- Holds a bought line-laser module in the front wall of a small ABS box.
- Datum: the wall's outer face, on the axis of its hole. The wall is 1.8 mm thick, the hole 11.8 mm across.
- Module: brass barrel 9 mm across and 12 mm long, then a driver in a 7.6 mm sleeve, 10 mm long, with leads at the back. It goes in from the front, leads first.
- The barrel's front must end 5.2 mm outside the wall, with enough of it bare to grip.
- During final setting the barrel is turned about its axis until the line is square. It must stay put and straight until it is fixed for good, which can be done only from the front.
- Inside the box, a circuit board lies 8 mm from the axis.
- Indoor use, with light handling loads only. We need 20,000 a year.

A turnable fit that also holds still is the main problem. A plain bore tight enough to grip would leave no gap for glue. So the bore is 9.2 mm at its seat, opening toward the front with draft, and three ribs stand in it. They measure 8.92 mm across, which squeezes the barrel by 0.04 mm at each rib. Glue runs in between them.

- A shoulder 6.8 mm behind the wall's face stops the 12 mm barrel with 5.2 mm outside. Its 8 mm hole passes the sleeve and leads.
- The collar stands 3.2 mm high, which leaves 2 mm of barrel to grip.
- A 14 mm flange covers the hole and gives a glue face 1.1 mm wide. The 11.6 mm shank centres it and clears the board by 2.2 mm.

It is injection moulded in ABS, which bonds to the box with solvent. The tool parts under the flange, and a pin forms the bore and seat.

The part in OpenSCAD (millimetres):

```openscad
// Collar. Drawn from the face that lies on the body.

$fn = 96;

WALL = 1.8;
RIB_DRAFT = 0.5;
HOLE_PLAY = 0.2;
NOSE_OUT = 5.2;
COLLAR_D = 14;
COLLAR_TOP_D = 10.4;
COLLAR_H = 3.2;
COLLAR_RIM = 1;
COLLAR_CROWN = 8;
NOSE_D = 9;
SHANK_D = 11.6;
SHOULDER_T = 1;
GLUE_PLAY = 0.2;
CRUSH_R = 0.4;
CRUSH = 0.04;
CRUSH_COUNT = 3;
NOSE_L = 12;
SLEEVE_D = 7.6;
COLLAR_SEAT = NOSE_L - NOSE_OUT;
RIB_SLOPE = tan(RIB_DRAFT);
eps = 0.01;

bore = (NOSE_D + GLUE_PLAY) / 2;
end = -COLLAR_SEAT - SHOULDER_T;
mouth = bore + (COLLAR_H + COLLAR_SEAT) * RIB_SLOPE;
passage = SLEEVE_D / 2 + HOLE_PLAY;

// Points between p and q on an arc of radius r, counterclockwise, ends left out
function arc_between(p, q, r, steps = 16) =
    let (
        chord = q - p,
        half = asin(norm(chord) / 2 / r),
        middle = atan2(-chord[0], chord[1]),
        centre = (p + q) / 2 - r * cos(half) * [cos(middle), sin(middle)]
    )
    [for (i = [1 : steps - 1])
        let (a = middle - half + 2 * half * i / steps)
        centre + r * [cos(a), sin(a)]];

module profile() {
    rim = [COLLAR_D / 2, COLLAR_RIM];
    top = [COLLAR_TOP_D / 2, COLLAR_H];
    polygon(concat(
        [
            top,
            [mouth, COLLAR_H],
            [bore, -COLLAR_SEAT],
            [passage, -COLLAR_SEAT],
            [passage, end],
            [SHANK_D / 2 - 0.1, end],
            [SHANK_D / 2, -WALL],
            [SHANK_D / 2, 0],
            [COLLAR_D / 2, 0],
            rim
        ],
        arc_between(rim, top, COLLAR_CROWN)
    ));
}

module collar() {
    union() {
        rotate_extrude() profile();

        // crush ribs hold the module square, and as it is turned, until the glue sets
        for (i = [0 : CRUSH_COUNT - 1])
            rotate([0, 0, 90 + i * 360 / CRUSH_COUNT])
                translate([NOSE_D / 2 - CRUSH + CRUSH_R, 0, -COLLAR_SEAT - eps])
                    cylinder(r = CRUSH_R, h = COLLAR_SEAT + COLLAR_H - 1 + eps);
    }
}

collar();
```
